- Turns the hollow input shaft of a robot's forearm reducer.
- Heights count from that shaft's end face, which has a spigot 60 across and 5 high, and six M6 threads 14 deep on a 77 circle.
- The pinion has 30 teeth of module 1.5. It spans heights −1 to 17, and its axis is 90 mm away.
- A 50 mm pipe passes through the middle and turns at another speed.
- The housing's wall is at height 25. Beside the pinion, a bearing flange comes down to height 20.
- Peak torque is 42 N m in both directions, at up to 1,500 rpm, in oil.
- One per robot, 300 robots a year.

Centres of 90 mm and a 30-tooth pinion of module 1.5 fix the wheel at 90 teeth, 138 over the tips. The tooth force is 42 / 0.0675 = 620 N.

A width of 16 lies inside the pinion's 18, so small errors along the axis don't shorten the contact. It also leaves 4 mm to the bearing flange.

The 60 mm bore centres the wheel on the shaft's spigot and clears the pipe by 5 all round. Six M6 screws drive it by friction, each carrying about 42 / (6 × 0.0385) = 180 N. Their heads lie in counterbores 7 deep, so nothing stands out toward the wall.

The blank is a plain disc of 16MnCr5, turned, drilled and hobbed. It is case-hardened because the teeth run whenever the forearm turns, then ground to remove the distortion.

CAD program (FreeCAD, mm):

```python
"""Centre gear 4."""

import math
import FreeCAD as App
import Part
from FreeCAD import Vector

CLEAR = 6.6  # ISO 273 medium
CAP_HEAD = 10  # ISO 4762: head
CIRCLE, COUNT, M = 77, 6, 6
MODULE, WHEEL, WIDTH = 1.5, 90, 16
BACKLASH = 0.08


def polar(r, angle, z=0):
    return Vector(r * math.cos(math.radians(angle)), r * math.sin(math.radians(angle)), z)


def around(circle, count, z=0):
    """The places of a bolt ring; the first lies half a pitch off the x axis."""
    return [polar(circle / 2, (k + 0.5) * 360 / count, z) for k in range(count)]


def teeth(module, count):
    """The outline of an involute spur gear, 20 degrees, with a tooth on +x."""
    pitch, pressure = module * count / 2, math.radians(20)
    base, tip, root = pitch * math.cos(pressure), pitch + module, pitch - 1.25 * module

    def roll(r):
        a = math.acos(base / r)
        return math.tan(a) - a

    def on(r, side, k):
        half = (math.pi * module / 2 - BACKLASH) / (2 * pitch) + roll(pitch) - roll(r)
        return polar(r, k * 360 / count + side * math.degrees(half))

    middle, edges = (2 * root + tip) / 3, []
    for k in range(count):
        edges += [
            Part.Arc(on(root, -1, k), on(middle, -1, k), on(tip, -1, k)).toShape(),
            Part.LineSegment(on(tip, -1, k), on(tip, 1, k)).toShape(),
            Part.Arc(on(tip, 1, k), on(middle, 1, k), on(root, 1, k)).toShape(),
            Part.LineSegment(on(root, 1, k), on(root, -1, (k + 1) % count)).toShape(),
        ]
    return Part.Face(Part.Wire(edges))


def spigot_bore(r, width):
    points = [(0, 0), (r + 0.5, 0), (r, 0.5), (r, width - 0.5), (r + 0.5, width), (0, width), (0, 0)]
    profile = Part.Face(Part.makePolygon([Vector(x, 0, z) for x, z in points]))
    return profile.revolve(Vector(0, 0, 0), Vector(0, 0, 1), 360)


drive_spigot = CIRCLE - 2.5 * M - 2
floor = WIDTH - M - 1

gear = teeth(MODULE, WHEEL).extrude(Vector(0, 0, WIDTH))
gear = gear.cut(spigot_bore(drive_spigot / 2, WIDTH))

# counterbores
for p in around(CIRCLE, COUNT, floor):
    gear = gear.cut(Part.makeCylinder((CAP_HEAD + 1) / 2, M + 1.5, p))

# screw holes
for p in around(CIRCLE, COUNT, -0.5):
    gear = gear.cut(Part.makeCylinder(CLEAR / 2, floor + 1, p))

result = gear
Part.show(result)
```
